- Hangs under a small quadcopter and houses its video electronics. It also carries the lower half of a tilting camera's bearings.
- Datum: the flat belly at z = 0, z up; y forward from the downward lens; x from the middle; in mm.
- Ground at z = -14.8.
- Body bosses for 1.7 screws end at z = -3.4, at (±7.5, 38) and (0, -8.5).
- Downward camera: 8 x 8 body, 5 diameter lens barrel 2.2 long, at (0, 0).
- Video board: 20 x 27 x 0.8, centred at y = 21, gives off 1 W.
- Tilting camera: axis at y = 60.5, z = 11.7, trunnions of 4.2 diameter. The body above supplies the upper bearing halves, at x = ±9.85 to ±11.25. The camera is 18 wide and swings down to z = 1.1 between them. An O-ring on each trunnion, 4 bore and 1 cord, is squeezed between the camera and the bearings' inner faces and holds the tilt.
- Ahead of y = 50 the belly slopes upward at 30°.
- 100,000 a year.

Everything here is loaded from above while the tray lies open, so it is a shallow ABS dish with 1 mm walls, 26 mm wide and 6.3 mm deep. That leaves 8.5 mm to the ground.

Two ribs form shelves for the video board and hold it 1 mm above the floor. Five slots beneath it, 22 x 1.4 mm, let out its heat. The downward lens drops through a 5.2 mm hole in a short collar that carries the camera's body.

At the front two cheeks climb to the tilt axis, each ending in half of a 4.4 mm bearing. Splitting the bearing on its axis lets the camera drop in and lets the mould open straight. The cheeks are rooted in the side walls for stiffness. Nothing closes the space between them, so the camera can look straight down.

The screw heads sit in wells from below.

The model, in CadQuery:

```python
"""Belly tray. Here z counts from the ground, so the belly, the brief's z = 0, lies at z = 14.8."""

import math
import cadquery as cq

WALL = 1.0
RIB_DRAFT = 0.7  # degrees
GLUE_GAP = 0.1
CLEAR = 1.9
HEAD_ROOM = 3.6
BELLY_Z = 14.8
CHIN = [(50, BELLY_Z), (68.5, 25.5)]
PIVOT_Y, PIVOT_Z, TRUNNION_D, TRUNNION_PLAY = 60.5, 26.5, 4.2, 0.2
CHEEK = (9.85, 11.25)
CHEEK_HALF = 3.6
TRAY_HALF, TRAY_Y, TRAY_BOTTOM = 13, (-14, 55), 8.5
TRAY_CORNER = 3
TRAY_PROW = [(41, TRAY_BOTTOM), (57, 15.3), (65, 22.5)]  # its underside climbs to the camera's bearings, as (y, z)
TRAY_SCREWS, TRAY_SCREW_Z = [(7.5, 38), (-7.5, 38), (0, -8.5)], 10.4
DOWN_CAMERA_Y, DOWN_LENS_D, VIDEO_Y, VIDEO_SIZE, TRAY_SHELF = 0, 5, 21, (20, 27, 0.8), 10.5


def outline(z, inset):
    """The tray's rounded outline, moved in by inset, at height z."""
    wire = (
        cq.Workplane("XY", origin=(0, sum(TRAY_Y) / 2, z))
        .rect(2 * (TRAY_HALF - inset), TRAY_Y[1] - TRAY_Y[0] - 2 * inset)
        .val()
    )
    return wire.fillet2D(TRAY_CORNER - inset, wire.Vertices())


def pad(x0, x1, y0, y1, root, tip):
    """A rib or wall: its outline at the tip, wider at the root by the draft."""
    width, length = abs(x1 - x0), abs(y1 - y0)
    grow = 2 * math.tan(math.radians(RIB_DRAFT)) * abs(tip - root)
    return (
        cq.Workplane("XY", origin=((x0 + x1) / 2, (y0 + y1) / 2, root))
        .rect(width + grow, length + grow)
        .workplane(offset=tip - root)
        .rect(width, length)
        .loft(ruled=True)
    )


def pins(points, d, root, tip, draft=RIB_DRAFT):
    """Bosses or cored holes along z: d at the tip, wider at the root by the draft."""
    high = tip - root
    return (
        cq.Workplane("XY", origin=(0, 0, root))
        .pushPoints(points)
        .circle(d / 2 + math.tan(math.radians(draft)) * high)
        .extrude(high, taper=draft)
    )


def across(points, half):
    """A side outline (y, z) drawn out to half on either side."""
    return cq.Workplane("YZ").polyline(points).close().extrude(half, both=True)


def chin_z(y):
    (y0, z0), (y1, z1) = CHIN
    return z0 + (y - y0) * (z1 - z0) / (y1 - y0)


def above_tray():
    """All that lies above the tray's rim, which climbs the chin to the camera's bearings."""
    back = PIVOT_Y - CHEEK_HALF
    trunnion = (
        cq.Workplane("YZ", origin=(0, PIVOT_Y, PIVOT_Z))
        .circle((TRUNNION_D + TRUNNION_PLAY) / 2)
        .extrude(50, both=True)
    )
    return across(
        [
            (-40, BELLY_Z),
            (CHIN[0][0] + 0.3, BELLY_Z),
            (back - 0.8, chin_z(back - 0.8) - 0.2),
            (back, PIVOT_Z),
            (100, PIVOT_Z),
            (100, 60),
            (-40, 60),
        ],
        50,
    ).union(trunnion)


def tray_skin(wall):
    """The tray with its cheeks, or the room that a wall leaves in it."""
    levels = [
        (BELLY_Z + 4 + wall, wall),
        (TRAY_BOTTOM + 1 + 0.4 * wall, 0.3 + wall),
        (TRAY_BOTTOM + wall, 1.2 + 0.5 * wall),
    ]
    skin = cq.Workplane(obj=cq.Solid.makeLoft([outline(*level) for level in levels], True))
    for side in () if wall else (1, -1):
        skin = skin.union(
            pad(side * CHEEK[0], side * CHEEK[1], TRAY_Y[1] - 3, PIVOT_Y + CHEEK_HALF, PIVOT_Z, TRAY_BOTTOM + 1)
        )
    prow = [(y - 0.3 * wall, z + wall) for y, z in TRAY_PROW]
    return skin.cut(across([(prow[0][0], 0), *prow, (prow[-1][0], 0)], 20))


floor = TRAY_BOTTOM + WALL
tray = tray_skin(0).cut(tray_skin(WALL))
for side in (1, -1):  # the cheeks are rooted in the side walls
    root = pad(side * (CHEEK[0] + 0.1), side * TRAY_HALF, CHIN[0][0] - 2, PIVOT_Y, TRAY_BOTTOM, PIVOT_Z)
    tray = tray.union(root.intersect(tray_skin(WALL / 2)))
tray = tray.cut(above_tray())

tray = (
    tray.union(pins(TRAY_SCREWS, HEAD_ROOM + 2 * WALL, floor - 0.5, TRAY_SCREW_Z + WALL))
    .cut(pins(TRAY_SCREWS, HEAD_ROOM, TRAY_BOTTOM - 1, TRAY_SCREW_Z))
    .cut(pins(TRAY_SCREWS, CLEAR, TRAY_BOTTOM, BELLY_Z, 0))
)

lens = [(0, DOWN_CAMERA_Y)]
tray = tray.union(pins(lens, DOWN_LENS_D + 2.2, floor - 0.5, TRAY_SHELF)).cut(
    pins(lens, DOWN_LENS_D + 2 * GLUE_GAP, TRAY_BOTTOM, TRAY_SHELF, 0)
)

for side in (1, -1):  # shelves for the video board
    tray = tray.union(
        pad(
            side * 8,
            side * 9.2,
            VIDEO_Y - VIDEO_SIZE[1] / 2,
            VIDEO_Y + VIDEO_SIZE[1] / 2,
            floor - 0.5,
            TRAY_SHELF,
        )
    )

slots = (
    cq.Workplane("XY", origin=(0, VIDEO_Y, TRAY_BOTTOM))
    .rarray(3, 1, 5, 1)
    .slot2D(22, 1.4, 90)
    .extrude(WALL)
)

result = tray.cut(slots)
```
